In a hollow robot joint, wires pass through a tube that turns with the slow output, while the motor's shaft spins round it at up to 3,000 rpm. Positions are from the tube's output end.

- Output flange from -1.5 to 20.7 mm and nut ring from 27 to 32 mm, both with 15.05 mm bores. They hold the tube.
- Rubber shaft seal 15 × 20 × 3 at 90 to 93 mm. It spins with the motor; its free lip is 14.6 mm.
- Ball bearing with a 15 mm bore at 93 to 97 mm, then an encoder ring with a 15.05 mm bore up to 98.7 mm.
- The tube is pushed through seal and bearing from the output side, blind.
- Four wires side by side, 7.8 mm wide, and their plugs, up to 6.5 mm across, pass inside.
- The motor shaft's bore is 17 mm.
- Grease on one side of the seal.
- 360 a year.

A seal lip rubs on this tube at π × 0.015 × 50 = 2.4 m/s, so it is a seal shaft first and a cable duct second. I take 420 stainless steel, hardened to about 50 HRC and ground to 14.99 mm. That also slides into the bearing, and leaves a thin film for adhesive in the 15.05 mm bores of flange, nut ring and encoder ring.

A 1 mm wall leaves a 13 mm bore, enough for one plug at a time beside wires that are already through.

The tube goes in blind, and a square end would cut the seal. The last 2.2 mm therefore taper to 13.4 mm, smaller than the 14.6 mm free lip, and open it gently. The taper starts at 98.7 mm, where the encoder ring ends, so every seat is full size. The whole tube is 100.9 mm long. It is sawn from tube and its nose turned before hardening.

The model, in FreeCAD:

```python
"""Large cable tube. Its output end lies at z = -8, so a position from that end is z + 8."""

import FreeCAD as App
import Part
from FreeCAD import Vector

TUBE_PLAY = 0.01

lip = 9.5
tube = (15, 1)
nose = (13.4, 2.2)
board_z = 92

shaft_end = board_z - 3
ring_top = shaft_end + 1.7
tube_from, tube_to = 1.5 - lip, ring_top + nose[1]


def turned(profile):
    """A piece of the lathe: its half section revolved."""
    points = [Vector(x, 0, z) for x, z in profile]
    section = Part.Face(Part.makePolygon(points + points[:1]))
    return section.revolve(Vector(0, 0, 0), Vector(0, 0, 1), 360)


def tube_profile():
    """It is the shaft of the seal in the motor shaft: hardened and ground, with a nose that is smaller than the free lip and opens it."""
    bore, r = tube[0] / 2 - tube[1], (tube[0] - TUBE_PLAY) / 2
    nose_d, length = nose
    chamfer = 0.2
    return [(bore, tube_from), (r - chamfer, tube_from), (r, tube_from + chamfer),
            (r, tube_to - length), (nose_d / 2, tube_to), (bore, tube_to)]


result = turned(tube_profile())
Part.show(result)
```
